A gear motor must be held on the axis of a cast drive housing in a robotic mower; this part joins the two.
- Motor: face with a centring boss 25 mm across and 2.5 mm high, and four M4 threads, 8 mm deep, on a 35 mm circle. The motor is 42 mm across.
- Housing: a recess 58.1 mm across with four M3 threads on a 50 mm circle, turned 45° from the motor's. Between the bosses of these threads it is hollow for more than 8 mm behind the plate, which leaves room for the heads of the M4 screws.
- The motor is screwed on first, from the housing's side. Then the pair goes into the recess and is screwed in from the motor's side.
- Loads: 6 N m peak torque, and the motor's 0.8 kg reaching 105 mm out from its face, with shocks of three times its weight.
- Dry, inside a sealed body. 40,000 a year.

Everything here lies in one plane, so a flat disc does the job. A progressive die pierces and blanks it from galvanised strip, which needs no further coating in a dry place.

The disc is 57.9 mm across and centres in the recess. Its 25.1 mm hole centres the motor's boss. Screw holes of 4.5 and 3.4 mm have play, so the two round fits set the position and not the screws.

The peak torque puts 6 / 0.025 / 4 = 60 N on each M3 screw, which is little. The plate is 2 mm thick: an 8 mm long M4 screw still has 6 mm of thread in the motor, and the boss reaches right through the hole.

The part in FreeCAD (millimetres):

```python
"""Motor plate."""

import math

import FreeCAD as App
import Part
from FreeCAD import Vector

M4_CLEAR = 4.5
GEARMOTOR_PCD = 35
GEARMOTOR_BOSS = 25
PLATE_T = 2
PLATE_D = 58
PLATE_PCD = 50


def polar_holes(pcd, radius, start_angle=0):
    holes = []
    for i in range(4):
        a = math.radians(start_angle + 90 * i)
        pos = Vector(pcd / 2 * math.cos(a), pcd / 2 * math.sin(a), -1)
        holes.append(Part.makeCylinder(radius, PLATE_T + 2, pos))
    return holes


plate = Part.makeCylinder(PLATE_D / 2 - 0.05, PLATE_T)
holes = [Part.makeCylinder(GEARMOTOR_BOSS / 2 + 0.05, PLATE_T + 2, Vector(0, 0, -1))]
holes += polar_holes(GEARMOTOR_PCD, M4_CLEAR / 2, 45)
holes += polar_holes(PLATE_PCD, 1.7)
plate = plate.cut(holes)

result = plate
Part.show(result)
```
